A prosthetist sets the damping of a knee by turning a small needle valve with a key, and this dial shows the setting and limits the turn. It is fixed on the valve's 4 mm knurled stem, against a shoulder 1.2 mm below the stem's end, once the needle has been set on a flow bench. Eight marks lie round the stem on the housing, 24 degrees apart, from 4.3 mm radius outward. A 1.5 mm slotted spring pin stands in the housing 3.9 mm from the stem's axis, 26 degrees beyond the last mark as they count up anticlockwise, and the valve must stop against it at the first and the last mark. Sweat and rain; 3,000 a year.

Eight marks 24 degrees apart make 168 degrees of travel, and a flat disc with a curved notch can give that. I cut it by laser from 304 sheet, 1.2 mm thick, so it ends level with the stem.

The disc is 8.4 mm across, which leaves the marks in view. The notch follows the pin's 3.9 mm radius through 168 degrees. It opens through the rim, and 0.9 mm of metal stays between it and the bore. It is 2 mm wide, because the free end of a spring pin opens toward the 1.7 to 1.8 mm it has before fitting. At 1.56 mm wide, even a true 1.5 mm pin would clear the notch's floor by only 0.03 mm, and the widest could overlap it by 0.12 mm and jam the valve. The 2 mm notch leaves 0.1 mm beside the widest pin, and the valve stops within 4 degrees of the end marks, a sixth of the step between two marks. The bore is finished in a jig to 3.975 mm and presses onto the knurl, so the dial can be put on at any angle once the flow is right. A drilled dot, 1 mm across and 0.3 mm deep, is the pointer; it can't rub off as paint would.

The part in FreeCAD (millimetres):

```python
"""Valve dial."""

import math
import FreeCAD as App
import Part
from FreeCAD import Vector

PRESS = 0.025
JIG_POINT = 118
VALVE_STEM = 4
TICKS = 8
TICK_START = -104
TICK_STEP = 24
VALVE_TURN = (TICKS - 1) * TICK_STEP
DIAL_D, DIAL_T, INDEX, INDEX_R = 8.4, 1.2, (1, 0.3), 3.1  # pressed down to a shoulder on the knurled stem, at mark 8, once the needle is set on the flow bench; its index is a drilled dot
LIMIT_D = 1.5
LIMIT_R = 3.9
LIMIT_AT = 90
DIAL_NOTCH = LIMIT_AT - TICK_START - VALVE_TURN
DIAL_BORE = VALVE_STEM - PRESS

Z = Vector(0, 0, 1)


def lathe(*points):
    """Half of a turned section, (radius, z)."""
    corners = [Vector(r, 0, z) for r, z in points]
    return Part.Face(Part.makePolygon(corners + corners[:1]))


def drilled(d, depth, point=140):
    """A hole down from z = 0 that ends in the drill's point."""
    return lathe((0, 0), (d / 2, 0), (d / 2, -depth), (0, -depth - d / 2 / math.tan(math.radians(point / 2)))).revolve(Vector(0, 0, 0), Z, 360)


def polar(r, angle):
    a = math.radians(angle)
    return Vector(r * math.cos(a), r * math.sin(a), 0)


def slot_arc(r, start, end, width):
    """A round-ended slot along an arc about the origin."""
    inner, outer = r - width / 2, r + width / 2
    middle = (start + end) / 2
    start_tip = polar(r, start) + polar(width / 2, start - 90)
    end_tip = polar(r, end) + polar(width / 2, end + 90)
    arcs = [
        Part.Arc(polar(outer, start), polar(outer, middle), polar(outer, end)),
        Part.Arc(polar(outer, end), end_tip, polar(inner, end)),
        Part.Arc(polar(inner, end), polar(inner, middle), polar(inner, start)),
        Part.Arc(polar(inner, start), start_tip, polar(outer, start)),
    ]
    return Part.Face(Part.Wire([arc.toShape() for arc in arcs]))


# the rim's seam lies in the notch, so the rim stays one face
dial = Part.makeCylinder(DIAL_D / 2, DIAL_T, Vector(0, 0, -DIAL_T))
dial = dial.rotated(Vector(0, 0, 0), Z, DIAL_NOTCH + VALVE_TURN / 2)
dial = dial.cut(Part.makeCylinder(DIAL_BORE / 2, DIAL_T, Vector(0, 0, -DIAL_T)))
notch = slot_arc(LIMIT_R, DIAL_NOTCH, DIAL_NOTCH + VALVE_TURN, LIMIT_D + 0.5)  # the spring pin's free end can open to 1.8
dial = dial.cut(notch.extrude(Vector(0, 0, -DIAL_T)))
dial = dial.cut(drilled(*INDEX, JIG_POINT).translated(Vector(INDEX_R, 0, 0)))

result = dial
Part.show(result)
```
